- Endless track for a toy rover of up to 1 kg, two per rover: 100,000 a year.
- Datum: the line between two wheel axes, fixed 167 mm apart. Nothing adjusts them.
- Each wheel has 39 teeth, with roots at radius 31 and tips at 34.1. The gaps are about 2.0 wide at the root and 3.8 at the tip.
- Wheel teeth and track must share a pitch line at radius 35.1, where the pitch is 5.66.
- Flanges of radius 35.5 stand 10.9 apart on both sides of the teeth. They must not touch the floor.
- The track pulls 2.8 N while the rover turns on the spot, scrubbing sideways, and 8 N for a moment when it is held.
- It goes on over the flanges by hand. Indoor floors, dust and hair.

With fixed axes the track must make its own tension, so it has to be elastic: natural rubber of about 70 Shore A, pressed as an endless band and stripped off a toothed core.

The way round the wheels is 2 × 167 + 2π × 35.1 = 555 mm, which is 98 pitches. I mould it 3% shorter, at 538 mm. The band is 10 wide and 1.8 thick, so each run pulls with 0.03 × 5.5 MPa × 18 mm² = 3 N. That is light enough to stretch over the flanges by hand.

Inner teeth 3 mm high, 1.4 wide at the tip, enter the wheel's gaps with room for dust. The band's outside runs at radius 36, with cross ribs 0.5 higher for grip, so the flanges stay off the floor. A width of 10 leaves 0.9 mm of play between them.

The model, in CadQuery:

```python
"""Track."""

import math
import cadquery as cq

WHEELBASE = 167
AXLE_Z = 36.5
WHEEL_TEETH = 39
TRACK_TEETH = 98
TRACK_WIDTH = 10
TRACK_R = WHEELBASE * WHEEL_TEETH / (math.pi * (TRACK_TEETH - WHEEL_TEETH))
TRACK_STRETCH = 0.03  # a track is moulded this much short of its way round the wheels; in 70 Shore A rubber each run then pulls with 3 N
TRACK_SPAN = WHEELBASE - TRACK_STRETCH * (WHEELBASE + math.pi * TRACK_R)
TRACK_PITCH = 2 * (TRACK_SPAN + math.pi * TRACK_R) / TRACK_TEETH
TRACK_IN, TRACK_OUT, TOOTH_HEIGHT = 34.2, 36, 3


def track_stations():
    """A place on the line between the centres of the track's two ends for each tooth, with y pointing outward."""
    for k in range(TRACK_TEETH):
        lap, run = divmod(k, TRACK_TEETH // 2)
        run *= TRACK_PITCH
        x = min(run, TRACK_SPAN) - TRACK_SPAN / 2
        turn = -math.degrees(max(run - TRACK_SPAN, 0) / TRACK_R)
        yield cq.Location((0, 0, 0), (0, 0, 1), 180 * lap) * cq.Location((x, 0, 0), (0, 0, 1), turn)


# Drawn at its moulded length: each end reaches into its wheel by as much as that wheel stretches it
base = cq.Workplane("XY", origin=(0, 0, -TRACK_WIDTH / 2))
tooth = (
    base.polyline([(-1.6, TRACK_IN + 0.3), (-0.7, TRACK_IN - TOOTH_HEIGHT), (0.7, TRACK_IN - TOOTH_HEIGHT), (1.6, TRACK_IN + 0.3)])
    .close()
    .extrude(TRACK_WIDTH, combine=False)
    .val()
)
cleat = (
    base.polyline([(-1.1, TRACK_OUT - 0.3), (1.1, TRACK_OUT - 0.3), (0.6, AXLE_Z), (-0.6, AXLE_Z)])
    .close()
    .extrude(TRACK_WIDTH, combine=False)
    .val()
)
outer = cq.Workplane("XY", origin=(0, 0, -TRACK_WIDTH / 2)).slot2D(TRACK_SPAN + 2 * TRACK_OUT, 2 * TRACK_OUT).extrude(TRACK_WIDTH)
inner = cq.Workplane("XY", origin=(0, 0, -TRACK_WIDTH / 2)).slot2D(TRACK_SPAN + 2 * TRACK_IN, 2 * TRACK_IN).extrude(TRACK_WIDTH)
band = outer.cut(inner)
ribs = [rib.moved(station) for station in track_stations() for rib in (tooth, cleat)]
track = band.val().fuse(*ribs).clean()

result = cq.Workplane(obj=track)
```
